This part closes the front of a robot joint's gear and keeps its grease in. With the joint's output plane as z = 0, the surrounding flange has a 65.5 mm bore and four pockets, 7 mm wide with floors at −8.1, holding M2.5 threads on a 75 mm circle at 10.1° and every 90° on. In three joints of five, the next link's ring lies on that flange at −5 and is centred by this part in its 44 mm bore. Behind, the ball bearing of the motor shaft's front end, 32 mm outside and 7 mm wide, begins at −11.8; it must slide, pushed by a wave spring 1.6 mm high at 50 N. A cable tube with a 17.04 mm seat is pressed in from the front, and its head stops at +4. Nothing may reach behind −13, where the gear turns. We need 500 a year.

Bearing, tube and link ring must share one axis, so all their seats are turned on one piece of 7075-T6 bar. The pilot is 65.48 mm, with only 0.02 mm of play in the flange, since it centres the motor shaft's front end.

The bearing's bore is 32.01 mm, so the outer ring slides, and it is deep enough for bearing and spring together. In front of it a 17 mm bore, 7.2 mm long, grips the tube with 0.04 mm of interference. The boss outside is 43.96 mm and rises to +4, where it centres the link's ring.

Four ears, 6.6 mm wide and 3 mm thick, lie in the pockets. Their tops are at −5.1, 0.1 mm under the ring's face, and the M2.5 screws are countersunk to stay below it too. The ears are milled from a turned collar. Between them the metal is cut back 1.5 mm inside the flange's bore.

CAD program (build123d, mm):

```python
"""Large gear lid."""

import math
from collections import namedtuple
from build123d import *

PITCH = {2: 0.4, 2.5: 0.45, 3: 0.5, 4: 0.7, 5: 0.8, 6: 1, 8: 1.25, 10: 1.5, 12: 1.75, 16: 1}
CORE = {2: 1.6, 2.5: 2.05, 3: 2.5, 4: 3.3, 5: 4.2, 6: 5, 8: 6.8, 10: 8.5, 12: 10.2, 16: 15}
CLEAR = {2: 2.4, 2.5: 2.9, 3: 3.4, 4: 4.5, 5: 5.5, 6: 6.6, 8: 9, 10: 11, 12: 13.5}
BUTTON_HEAD = {2.5: (4.7, 1.3, 1.5), 3: (5.7, 1.65, 2), 4: (7.6, 2.2, 2.5), 5: (9.5, 2.75, 3), 8: (14, 4.4, 5)}  # ISO 7380: head, height, key
SUNK_HEAD = 2.24  # ISO 10642: head over thread
SLIP = 0.04  # play of a small pilot, and the bond line of a glued seat
FINE, WIDE_FINE = 0.01, 0.02  # play of the gauged pilots that centre a gear and its shaft: the two splines stand within 0.02 of one axis
LEAD = 0.5  # lead-in chamfer


class Drive:
    """Sizes of a joint drive. Its axis is z; the output face is z = 0 and the motor lies below."""

    def __init__(self, **sizes):
        self.__dict__.update(sizes, sizes=sizes)
        self.z_race = -self.pilot_h - self.ring_t  # top of the crossed roller bearing
        self.z_clamp = self.z_race - self.roller[2]
        self.z_mount = self.z_clamp - 3  # face that seats in the link
        self.z_teeth = self.z_clamp + HEEL  # rear face of the circular spline
        self.z_spline = self.z_teeth + self.spline_w
        self.z_sensor = self.z_spline - self.cup_l - SHIM_T
        self.z_motor = self.z_sensor - self.sensor_t
        self.z_stack = self.z_motor - 1 - self.winding_h - self.stack_l  # rear face of the laminations
        self.z_floor = self.z_stack - self.winding_h - 1
        self.z_rear = self.z_floor - 5.5
        self.z_brake = self.z_rear - self.brake_l
        self.z_motor_ring = self.z_brake - 0.5 - ENCODER_W
        self.z_output_ring = self.z_motor_ring - 1 - ENCODER_W
        self.z_front = self.z_spline + 2  # rear face of the front ball bearing
        self.z_mount_head = -self.pilot_h - BUTTON_HEAD[self.mount_screw[0]][1] - 0.2
        self.dowel_r = self.rim_d / 2 - 4
        self.gauge_lead_r = self.motor_d / 2 + GAUGE_BUSH_D / 2 + 0.2
        self.z_spring = self.z_front + self.front_bearing[2]
        self.z_tube_seat = self.z_spring + self.spring.fitted  # inner end of the cable tube's seat
        self.tube_seat_d = self.tube_d + 1
        self.lid_d = self.teeth_d + 2  # passes the wave generator
        self.z_ears = self.z_lid - LID_EAR_T
        self.ear_angles = spaced(self.screws // 2, 81 / self.screws)  # between a spline screw and a link screw
        self.z_bearing = self.z_floor - self.rear_bearing[2]  # rear face of the rear ball bearing
        self.z_circlip = self.z_bearing - CIRCLIP_PLAY - self.circlip.t


def spaced(count, start=0):
    return [start + 360 * k / count for k in range(count)]


SHIM_T = 0.2
HEEL = 0.2
Spring = namedtuple("Spring", "d bore t fitted free newtons")
Circlip = namedtuple("Circlip", "groove t width")
CIRCLIP_PLAY = 0.03
LID_EAR_T = 3
LID_EAR_W = 6.6
LID_SCREW = (2.5, 8)
LID_WAIST, LID_CORNER_R, LID_STEP = 1.5, 2.2, 0.3  # between its ears the lid is milled this far inside its pilot, and this far under the ears
ENCODER_W = 4
TUBE_BOSS_H = 4
GAUGE_BUSH_D = 6  # passes the gauges' plug
LARGE = Drive(  # two of the five joints have a longer motor than this, and take the same lid
    rim_d=96, pilot_h=11, ring_t=5, roller=(90, 106, 8), lip_seal=(104, 3), clamp_d=94, clamp_t=3,
    flange_d=124, mount_pcd=114, mount_screw=(4, 20), body_d=104, body_bore=84, dowel=(4, 10),
    spline_d=85, spline_w=10, spline_pcd=75, spline_screw=(4, 20), link_screw=(5, 16), screws=8, teeth_d=63.5,
    cup_l=32, boss_d=46, boss_t=3, boss_bore=28, cup_pcd=37, cup_screw=(4, 16), cup_plate_t=5,
    sensor_d=100, sensor_t=6, sensor_pcd=92, sensor_screw=(4, 20), pocket_r=34, pocket_w=12, shaft_seal=(30, 3),
    stator_d=70, stack_l=10, winding_h=5, gap_d=51, rotor_bore=40, motor_d=76, motor_flange_t=4, lead_r=31, lead_d=5,
    front_bearing=(20, 32, 7), rear_bearing=(30, 37, 4), tail_bearing=(15, 21, 4), wave_bore=22, shaft_d=24, shaft_bore=17, hub_d=27, ring_bore=25,
    brake_d=56, brake_l=13, brake_pcd=50, brake_screw=(3, 25), ear_h=7, encoder_d=41, tube_d=16, tube_bore=12,
    spring=Spring(31.6, 26.4, 0.4, 1.6, 3, 50), circlip=Circlip(29, 1.5, 2.3), z_lid=-5.1, lid_boss_d=44, skirt=5, flat=0.7, standoff_l=25, ratio=160)


def outline(points):
    """A closed face in the XY plane. A third number at a point chamfers that corner, or rounds it if negative."""
    corners = []
    for before, point, after in zip([points[-1], *points], points, [*points[1:], points[0]]):
        here, size = Vector(*point[:2]), point[2] if len(point) > 2 else 0
        back, on = (Vector(*before[:2]) - here).normalized(), (Vector(*after[:2]) - here).normalized()
        half = math.radians(back.get_angle(on)) / 2
        leg = size if size >= 0 else -size / math.tan(half)
        crest = here + (back + on).normalized() * (-size / math.sin(half) + size) if size < 0 else None
        corners.append((here + back * leg, crest, here + on * leg))
    edges = []
    for (start, crest, end), following in zip(corners, [*corners[1:], corners[0]]):
        if (end - start).length > 1e-6:
            edges.append(Edge.make_line(start, end) if crest is None else Edge.make_three_point_arc(start, crest, end))
        if (following[0] - end).length > 1e-6:
            edges.append(Edge.make_line(end, following[0]))
    face = Face(Wire(edges))
    return face if face.normal_at().Z > 0 else -face


def turn(profile, mode=Mode.ADD, at=Location()):
    """Revolves a profile of (r, z) points about the z axis of a place."""
    revolve(at * (Plane.XZ * outline(profile)), Axis(at.position, Plane(at).z_dir), mode=mode)


def polar(r, angles, z=0, flip=False):
    """Places on a circle; flipped, their z points down."""
    return [Rot(0, 0, a) * Pos(r, 0, z) * Rot(180 * flip, 0, 0) for a in angles]


Holes = namedtuple("Holes", "name kind d depth places blind above", defaults=(False, 0))


def drill(table):
    """Cuts sets of holes; 'above' is how far curved or slanting metal stands over the mouth."""
    for row in table:
        r = (CLEAR[row.d] if row.kind == "sink" else row.d) / 2
        profile = [(0, row.above), (r, row.above), (r, -row.depth), (0, -row.depth)]
        if row.kind == "sink":
            rim = SUNK_HEAD * row.d / 2
            profile[1:2] = [(rim, 0), (r, r - rim)]
        if row.kind in ("tap", "ream") and row.blind:
            core, more = (CORE[row.d] / 2, 3 * PITCH[row.d]) if row.kind == "tap" else (r - 0.1, 1)
            profile[3:] = [(core, -row.depth), (core, -row.depth - more), (0, -row.depth - more)]
        tool = Solid.revolve(Plane.XZ * outline(profile), 360, Axis.Z)
        add([place * tool for place in row.places], mode=Mode.SUBTRACT)


def lid_screws(s, z):
    return polar(s.spline_pcd / 2, s.ear_angles, z)


def ears(s, width):
    """The lid's ears, or their pockets."""
    with BuildSketch() as sketch:
        with Locations(*polar(s.spline_pcd / 2 - 5, s.ear_angles)):
            SlotCenterToCenter(10, width)
    return sketch.sketch


def gear_lid_profile(s):
    bore, boss, pilot, ball = s.tube_seat_d / 2, (s.lid_boss_d - SLIP) / 2, (s.lid_d - WIDE_FINE) / 2, (s.front_bearing[1] + FINE) / 2
    rim, low = (s.spline_pcd + LID_EAR_W) / 2 + 0.5, s.z_front - LEAD
    return [(bore, TUBE_BOSS_H, 0.3), (boss, TUBE_BOSS_H, LEAD), (boss, s.z_lid), (rim, s.z_lid), (rim, s.z_ears), (pilot, s.z_ears), (pilot, low, LEAD),
            (ball, low, LEAD), (ball, s.z_tube_seat), (bore, s.z_tube_seat)]


def gear_lid_face(s):
    """Its outline at the ears."""
    lobes, waist = ears(s, LID_EAR_W), s.lid_d / 2 - LID_WAIST
    with BuildSketch() as face:
        Circle(waist)
        add(lobes)
        fillet([v for v in face.vertices() if abs(math.hypot(v.X, v.Y) - waist) < 0.01 and (v.X, v.Y) != (waist, 0)], LID_CORNER_R)
    return face.sketch


def gear_lid_holes(s):
    return [Holes("screws", "sink", LID_SCREW[0], LID_EAR_T, lid_screws(s, s.z_lid))]


s = LARGE

waste = Pos(0, 0, s.z_ears - LID_STEP) * (Circle(s.spline_pcd) - gear_lid_face(s))
with BuildPart() as lid:
    turn(gear_lid_profile(s))
    extrude(waste, LID_EAR_T + LID_STEP, mode=Mode.SUBTRACT)
    drill(gear_lid_holes(s))

result = lid.part
```
